Closes a toy tail's gearbox from below, mounts it on the belly and carries the tail's lower bearing. Origin: output shaft; x back, y left; h down from the motor's front; mm.
- Case: rim at h = 9.6, 9.7 mm round the shafts. 2 mm screws at (-6, -9.5) and (-20.6, 22).
- Belly: posts for 2 mm screws at (7, -13), (-10, 30), (19, 8), tops at h = 11.1.
- Output: 2 mm shaft; its gear's hub ends at h = 9.4.
- 1.5 mm pins, standing loose in the case: (-2.6, 9.7) to h = 6.9; (-11.2, 14.7) and (-20.2, 10.1) to h = 10.1. Their gears end at h = 3.2, 8.4 and 8.8.
- Motor: 20 mm can at (-20.2, 0.1), 6.1 boss in front; must not slide forward.
- Tail: 5 mm pin at (20, 0), 4.5 long, shoulder at h = 4.9, up to 12 N sideways.
- Output torque up to 80 mN m.
- 200,000 a year.

The case's rim and the belly's posts leave 1.5 mm between them, so the lid is a flat ABS plate of that thickness, with arms out to the three posts. Almost everything else stands up from one face. That suits a plain two-part mould, and one piece locates the lower end of each pin and of the output shaft.

- Each pin gets a 3.5 mm boss that ends 0.2 mm from its gear, which sets the end play. The pin holes are blind and end 0.15 mm past the pins, so closing the lid traps them.
- The output shaft turns in a 2.15 mm bore, lengthened by a boss below the plate, as it carries the most torque.
- Two fingers, 6.5 mm from the motor's axis, reach up to its front face. They clear the 6.1 mm boss and hold the motor without screws.
- The tail's bearing is an 8 mm boss, level with the pin's shoulder. At 12 N its pressure is 12 / (5 x 4.5) = 0.5 MPa.

CAD program (CadQuery, mm):

```python
"""Tail gear lid. Lies under the tail's gearbox, is screwed to the belly, and carries the tail's lower bearing."""

import math
import cadquery as cq

RIB = 1.2
DRAFT = 0.7
GAP = 0.15  # round a piece that sits in another
DC_MOTOR_D = 20.1  # can diameter
DC_MOTOR_FLATS = [15.1]  # thickness over the can's flats; none if it is round
SCREW_HOLE = 2.3
BOSS_D = 4.2
MODULE = 0.5
PINION_Z = 10
WHEEL_Z = 30
CENTRES = MODULE * (PINION_Z + WHEEL_Z) / 2
WHEEL_FACE = 2.2
LEVELS = [1, 3.8, 6.6]
LID_W, PLATE, END_PLAY = 9.6, 1.5, 0.2
GEAR_ROOM = 8.5
GEAR_BOSS_D = 3.5
PIN_D, PIN_L, SHAFT_D = 1.5, 12, 2
RUN = 0.15
GEAR_RUN = 0.12
MOTOR_PLAY = 0.45
CLUTCH_HUB_H = 2.4
TAIL_X = 84
TAIL_PIN_D = 5
TAIL_PAD_Z = (45.7, 66.6)
CRANK_X = 64
TAIL_GEAR_Z = 50.6
TAIL_PATH = [105, 150, 207, 270]
TAIL_LID_SCREWS = [(-6, -9.5), (-20.6, 22)]
TAIL_MOUNTS = [(71, 13), (54, -30), (83, -8)]


def polar(r, angle, about=(0, 0)):
    return (about[0] + r * math.cos(math.radians(angle)), about[1] + r * math.sin(math.radians(angle)))


def rod(at, d, z0, z1):
    return cq.Workplane("XY", origin=(*at, z0)).circle(d / 2).extrude(z1 - z0)


def post(at, d, root, tip, draft=DRAFT):
    """A drafted boss or hole, d across at its tip."""
    height = abs(tip - root)
    root_r = d / 2 + math.tan(math.radians(draft)) * height
    return cq.Workplane(obj=cq.Solid.makeCone(root_r, d / 2, height, cq.Vector(*at, root), cq.Vector(0, 0, tip - root)))


def prism(outline, z0, z1, draft=DRAFT):
    """The outline at z0, narrowing toward z1."""
    solid = outline.extrude(abs(z1 - z0), taper=draft)
    return (solid if z1 > z0 else solid.mirror("XY")).translate((0, 0, z0))


def hull(*circles):
    """A band drawn tight round circles (x, y, r) that all touch it."""
    cx, cy = (sum(c[k] for c in circles) / len(circles) for k in (0, 1))
    ring = sorted(circles, key=lambda c: math.atan2(c[1] - cy, c[0] - cx))
    pairs = list(zip(ring, [*ring[1:], ring[0]]))
    outs = [math.degrees(math.atan2(b[1] - a[1], b[0] - a[0]) - math.acos((a[2] - b[2]) / math.dist(a[:2], b[:2]))) for a, b in pairs]
    outline = cq.Workplane("XY").moveTo(*polar(ring[0][2], outs[0], ring[0]))
    for (a, b), out, following in zip(pairs, outs, [*outs[1:], outs[0]]):
        turn = (following - out) % 360
        outline = outline.lineTo(*polar(b[2], out, b)).threePointArc(polar(b[2], out + turn / 2, b), polar(b[2], out + turn, b))
    return outline.close()


def shafts(path, start=(0, 0)):
    """Where the output, the three pins and the motor stand."""
    centres = [start]
    for angle in path:
        centres.append(polar(CENTRES, angle, centres[-1]))
    return centres


def motor_outline(at, facing, grow):
    """The can of a size 130 motor, with a flat toward facing."""
    r, flat = DC_MOTOR_D / 2 + grow, DC_MOTOR_FLATS[0] / 2 + grow
    y = math.sqrt(r * r - flat * flat)
    return (
        cq.Workplane("XY")
        .transformed(offset=(*at, 0), rotate=(0, 0, facing))
        .moveTo(flat, -y)
        .lineTo(flat, y)
        .threePointArc((0, r), (-flat, y))
        .lineTo(-flat, -y)
        .threePointArc((0, -r), (flat, -y))
        .close()
    )


def gear_outline(path, start, grow):
    return hull(*((*c, GEAR_ROOM + grow) for c in shafts(path, start)[:4]))


PIN_W = [-5.1, *[LID_W + 0.5 - PIN_L] * 2]  # where each pin stands in the case
GEAR_TOPS = [w + WHEEL_FACE + hub for w, hub in zip(LEVELS, (0, CLUTCH_HUB_H, 0))]


def gear_lid(path, start, plates, screws):
    """A flat lid with a boss for each pin, and two fingers that keep the motor from sliding forward."""
    output, *pins, motor = shafts(path, start)
    lid = prism(plates[0], LID_W + PLATE, LID_W)
    for p in plates[1:]:
        lid = lid.union(prism(p, LID_W + PLATE, LID_W))
    for at in screws:
        lid = lid.union(rod(at, BOSS_D + 0.4, LID_W, LID_W + PLATE))
    for at, w in zip(pins, GEAR_TOPS):
        lid = lid.union(post(at, GEAR_BOSS_D, LID_W + 0.5, w + END_PLAY))
    for turn in (-65, 65):
        lid = lid.union(post(polar(6.5, path[3] + turn, motor), 2.4, LID_W + 0.5, 0))
    lid = lid.union(rod(output, 5, LID_W + 0.5, LID_W + PLATE + 1.4))
    for at, w in zip(pins, PIN_W):
        lid = lid.cut(rod(at, PIN_D + GEAR_RUN, 0, w + PIN_L + GAP))
    lid = lid.cut(rod(output, SHAFT_D + RUN, 0, 20))
    for at in screws:
        lid = lid.cut(rod(at, SCREW_HOLE, 0, 20))
    return lid


pivot, mounts, pins = (TAIL_X - CRANK_X, 0), [(x - CRANK_X, -y) for x, y in TAIL_MOUNTS], shafts(TAIL_PATH)
plates = [
    gear_outline(TAIL_PATH, (0, 0), RIB + 0.1),
    motor_outline(pins[4], TAIL_PATH[3], MOTOR_PLAY + RIB),
    hull((0, 0, 9), (*mounts[0], 3.5), (*pivot, 4.6), (*mounts[2], 3.5)),
    hull((*pins[2], 7), (*mounts[1], 3.5)),
]
lid = (
    gear_lid(TAIL_PATH, (0, 0), plates, TAIL_LID_SCREWS)
    .union(post(pivot, TAIL_PIN_D + 3, LID_W + 1, TAIL_GEAR_Z - TAIL_PAD_Z[0]))
    .cut(post(pivot, TAIL_PIN_D + 0.2, 0, LID_W + PLATE))
)
for at in mounts:
    lid = lid.cut(rod(at, SCREW_HOLE, 0, 20))

result = lid
```
